In the crown of our parasol the hinge pins lie in open seats in its flat top face, so that ribs can be dropped in from above. Something has to shut those seats.

From the crown's centre, with the boom at 180 degrees: seven rib pins, 6 x 32 mm, lie crosswise at 75 mm radius, every 45 degrees from -135 to 135. The ribs are 20 mm wide, reach in to 55 mm and swing up through the face. A sheave pin, 14 x 30 mm, lies crosswise 18.5 mm toward the boom; its sheave, 40 in diameter and 14 wide, stands 13 mm above the face. The boom's end, 40.4 mm wide, moves in a slot that starts at 67 mm. The crown's radius is 88 mm. Two 4.8 mm screws for the rain cap come up through it at 40 mm, at 90 and -90 degrees.

A gust can lift each rib with about 200 N. Damp, under the cap. 600 a year.

One flat plate can close all eight seats. It is laser cut from 3 mm stainless 304 and tumbled; in the damp it needs no coating, and at 600 a year no press tool.

The disc has a radius of 87 mm, just inside the crown's edge. Seven slots, 21.4 mm wide, let the ribs through. The rib pins are 32 mm long, so the plate still covers more than 5 mm at each end of them. A 15.6 mm slot clears the sheave, covers 7 mm of each end of its pin, and runs out into a 41 mm opening for the boom.

That leaves eight fingers between the slots. Four M5 screws at 72 mm radius hold it, at 22.5 and 112.5 degrees on both sides, so every rib slot has a screwed finger on at least one side. Two 5.5 mm holes pass the cap's screws.

The part in FreeCAD (millimetres):

```python
"""Crown plate."""

from math import cos, radians, sin

import FreeCAD as App
import Part
from FreeCAD import Vector

RIB = (33, 20, 6)
GAP = 41
SHEAVE_SLOT = 14.6
BOOM_R = 105
CROWN_R = 88
CROWN_SLOT_R = 50
CROWN_PLATE = 3
PLATE_SCREWS = [(72 * cos(radians(a)), 72 * sin(radians(a))) for a in (22.5, 112.5, -22.5, -112.5)]
CAP_BOSS_Y = 40
RIB_ANGLES = range(-135, 136, 45)


def hinge_slot(angle, start, width):
    box = Part.makeBox(100, width, CROWN_PLATE, Vector(start, -width / 2, 0))
    uprights = [e for e in box.Edges if e.BoundBox.ZLength > CROWN_PLATE / 2]
    slot = box.makeFillet(min(8.2, width / 2 - 2), uprights)
    slot.rotate(Vector(0, 0, 0), Vector(0, 0, 1), angle)
    return slot


plate = Part.makeCylinder(CROWN_R - 1, CROWN_PLATE)
for angle in RIB_ANGLES:
    plate = plate.cut(hinge_slot(angle, CROWN_SLOT_R, RIB[1] + 1.4))
plate = plate.cut(hinge_slot(180, BOOM_R - 38, GAP))
plate = plate.cut(hinge_slot(180, -6, SHEAVE_SLOT + 1))
for x, y in [*PLATE_SCREWS, (0, CAP_BOSS_Y), (0, -CAP_BOSS_Y)]:
    plate = plate.cut(Part.makeCylinder(2.75, CROWN_PLATE + 2, Vector(x, y, -1)))

result = plate
Part.show(result)
```
